Wheel bearings on a rail cart are held in their housings by screwed caps, and the gap under the cap decides how much play the bearings have. We need the piece that fills this gap.

The housing's face has a 125 mm bore and four M10 threads on a 148 mm circle. The cap's flange is 170 mm across, with a 124.8 mm spigot that enters the bore and touches the bearing. The gap is 1 mm by design but varies with the parts. The fitter must be able to bring the play to 0.1 mm on assembly, with no machining. Grease must not escape over the face, and the screws clamp hard. Eight per cart, 480 a year.

A machined spacer would have to be measured and ground for each wheel. A pack of thin leaves lets the fitter add or take away until the play is right. The pack is nominally 1 mm, made up of leaves from 0.05 to 0.5 mm.

All leaves share one outline, cut by laser from DC01 cold-rolled precision strip, which comes flat and even in thickness, and is made thinner than sheet. They stay unpainted, since a coat on each leaf would add to the pack.

The ring is 170 mm outside, level with the cap's flange, and 126 mm inside, which clears the spigot by 0.6 mm all round. Four 11 mm holes on the 148 mm circle pass the screws. That leaves 5.5 mm of metal both inside and outside each hole. I keep the ring closed: open slots would let leaves slip in from the side, but would also give the grease a way out.

The model, in FreeCAD:

```python
"""Cap shim. Each wheel has two caps with a pack under each; the pack under the outer cap sets the bearings' end play to 0.1."""

import math
import FreeCAD as App
import Part
from FreeCAD import Vector

CAP_D = 170
CAP_PCD = 148
SHIM_T, SHIM_BORE = 1, 126
CLEAR = {3: 3.2, 5: 5.5, 6: 6.6, 8: 9, 10: 11, 12: 13.5, 16: 17.5, 20: 22, 24: 26}


def polar(radius, angle, centre=(0, 0)):
    return centre[0] + radius * math.cos(math.radians(angle)), centre[1] + radius * math.sin(math.radians(angle))


def ring_of(pcd, count, start=0, centre=(0, 0)):
    return [polar(pcd / 2, start + 360 * k / count, centre) for k in range(count)]


CAP_SCREWS = ring_of(CAP_PCD, 4)


def holes(d, depth, places):
    """Plain holes that go down from each place."""
    return [Part.makeCylinder(d / 2, depth, Vector(*place), Vector(0, 0, -1)) for place in places]


def at_height(points, z):
    return [(x, y, z) for x, y in points]


# a pack of leaves from 0.05 to 0.5 thick, drawn as one
shim = Part.makeCylinder(CAP_D / 2, SHIM_T)
shim = shim.cut(Part.makeCylinder(SHIM_BORE / 2, SHIM_T))
shim = shim.cut(holes(CLEAR[10], SHIM_T, at_height(CAP_SCREWS, SHIM_T)))

result = shim
Part.show(result)
```
